This piece is the stand of a long-legged vibrating bug that weighs up to 8 g and wanders over a smooth table. It carries a round cell holder, 22.2 mm across, whose flat underside must sit 17 to 20 mm above the table. From the middle of that underside, nose toward −y, two stand-offs 1.5 mm across and 1.5 mm long point down at x = ±8.0, y = −4.6. Lamp leads and their joints hang ahead of y = −7.6, and a terminal at y = 8.2 is soldered once the piece is glued on. The centre of mass lies 2 to 4 mm ahead of the origin. Six thin feet are wanted, inside a tray pocket 80 mm wide and 45 mm long, and builders trim them with scissors. The yearly need is 2,000.

I cut the stand from 0.6 mm white rigid PVC on a steel-rule die and bend it hot. It insulates, and scissors trim it.

The pad is 20 mm wide and runs from y = −7.6 to 1.8. That keeps it behind the lamp leads and about 6 mm from the late solder joint. Two 1.7 mm holes take the stand-offs.

Three legs a side leave a common skirt, bent down 42°, and turn flat again at the feet. The holder then sits at 18.4 mm. The feet span 70.6 mm and reach from 21.9 mm ahead to 16.3 mm behind, so the centre of mass lies well inside them.

The front legs are narrowest, 2.1 mm. With a third of 8 g on one foot, 25 mm from its root, the stress at rest is 0.026 x 25 / 0.13 = 5 MPa. The slits between the legs end in R 0.75, which leaves room for two cutting rules and avoids sharp roots.

The model, in CadQuery:

```python
"""Ant legs."""

from math import acos, atan2, cos, degrees, hypot, radians, sin
import cadquery as cq

SIDES = (-1, 1)
PEG_CIRCLE_D, PEG_ANGLE = 18.5, 60
PEGS = [(side * PEG_CIRCLE_D / 2 * sin(radians(PEG_ANGLE)), -PEG_CIRCLE_D / 2 * cos(radians(PEG_ANGLE))) for side in SIDES]
BEND_R = 1
SLIT_R = 0.75  # the slits end 1.5 wide, which leaves room for two cutting rules
PEG_HOLE_D = 1.7
ANT_LEGS = dict(sheet=0.6, height=18.4, pad_x=10, skirt=1.4, ankle_x=30.6, legs=[
    dict(hip=(-7.6, -5.2), ankle=(-20.9, -18.5), tip=(32.5, -21.2, 0.7)),
    dict(hip=(-4.6, -2), ankle=(-3.5, -0.9), tip=(34.6, -2.1, 0.7)),
    dict(hip=(-1.4, 1.8), ankle=(12.6, 15.8), tip=(32.5, 15.6, 0.7))])


def leg_slope(legs):
    """The angle by which the legs bend down at the hip and back at the ankle, the straight length between, and the length of each bend."""
    turn = 2 * BEND_R + legs["sheet"]  # between the centres of the two bends, square to the leg
    run, drop = legs["ankle_x"] - legs["pad_x"], legs["height"] - legs["sheet"] - turn
    length = (run ** 2 + drop ** 2 - turn ** 2) ** 0.5
    angle = atan2(drop, run) + atan2(turn, length)
    return degrees(angle), length, angle * turn / 2


def leg_edges(legs, leg, run):
    """y of a leg's two edges that far down its shank; they run straight from the hip to the end of the ankle's bend."""
    _, length, arc = leg_slope(legs)
    return [a + (b - a) * run / (length + arc) for a, b in zip(leg["hip"], leg["ankle"])]


def toe_tip(legs, leg):
    """A toe's round tip, measured from the ankle: centre, radius, and the angles at which the toe's edges touch it."""
    x, y, r = leg["tip"][0] - legs["ankle_x"], *leg["tip"][1:]
    angles = [atan2(y - edge, x) + side * (radians(180) - acos(r / hypot(x, y - edge))) for edge, side in zip(leg["ankle"], SIDES)]
    return (x, y), r, [degrees(a) for a in angles]


legs = ANT_LEGS

t, pad_x, skirt = legs["sheet"], legs["pad_x"], legs["skirt"]
front, rear = legs["legs"][0]["hip"][0], legs["legs"][-1]["hip"][1]
angle, length, _ = leg_slope(legs)
hip = (pad_x, 0, 0)
hip_axis = (pad_x, 0, -t - BEND_R), (pad_x, 1, -t - BEND_R)
foot = (legs["ankle_x"], 0, t - legs["height"])
ankle_axis = cq.Vector(foot[0], 0, foot[2] + BEND_R), cq.Vector(foot[0], 1, foot[2] + BEND_R)


def section(y0, y1, turn):
    """The outline of a leg's cross-section at the ankle, swung about the ankle's axis."""
    x, _, z = foot
    points = [cq.Vector(x, y0, z), cq.Vector(x, y1, z), cq.Vector(x, y1, z - t), cq.Vector(x, y0, z - t)]
    return cq.Wire.makePolygon(points, close=True).rotate(*ankle_axis, turn)


pad = (
    cq.Workplane("XY")
    .moveTo(0, front).rect(pad_x, rear - front, centered=False)
    .moveTo(*PEGS[1]).circle(PEG_HOLE_D / 2)
    .extrude(-t)
)
bend = (
    cq.Workplane("YZ", origin=hip)
    .moveTo(front, -t).rect(rear - front, t, centered=False)
    .revolve(angle, (0, -t - BEND_R, 0), (1, -t - BEND_R, 0))
)

edge = []
for leg in legs["legs"]:
    root, low = leg_edges(legs, leg, skirt), leg_edges(legs, leg, length)
    edge += [(skirt, root[0]), (length, low[0]), (length, low[1]), (skirt, root[1])]
shanks = (
    cq.Workplane("XY", origin=hip)
    .polyline([(0, front), *edge[1:-1], (0, rear)]).close()
    .extrude(-t)
    .edges("|Z").filter(lambda e: abs(e.Center().x - pad_x - skirt) < 0.01)
    .fillet(SLIT_R)  # round roots against fatigue cracks
    .rotate(*hip_axis, angle)
)

sheet = pad.union(bend).union(shanks)
for leg in legs["legs"]:
    low = leg_edges(legs, leg, length)
    ankle = cq.Solid.makeLoft([
        section(*[a + (b - a) * f for a, b in zip(low, leg["ankle"])], angle * (1 - f))
        for f in (0, 0.25, 0.5, 0.75, 1)])
    (x, y), radius, (start, end) = toe_tip(legs, leg)
    tip = [(x + radius * cos(radians(a)), y + radius * sin(radians(a))) for a in (start, (start + end) / 2, end)]
    toe = (
        cq.Workplane("XY", origin=foot)
        .moveTo(0, leg["ankle"][0])
        .lineTo(*tip[0])
        .threePointArc(tip[1], tip[2])
        .lineTo(0, leg["ankle"][1])
        .close()
        .extrude(-t)
    )
    sheet = sheet.union(cq.Workplane(obj=ankle)).union(toe)

result = sheet.mirror("YZ", union=True)
```
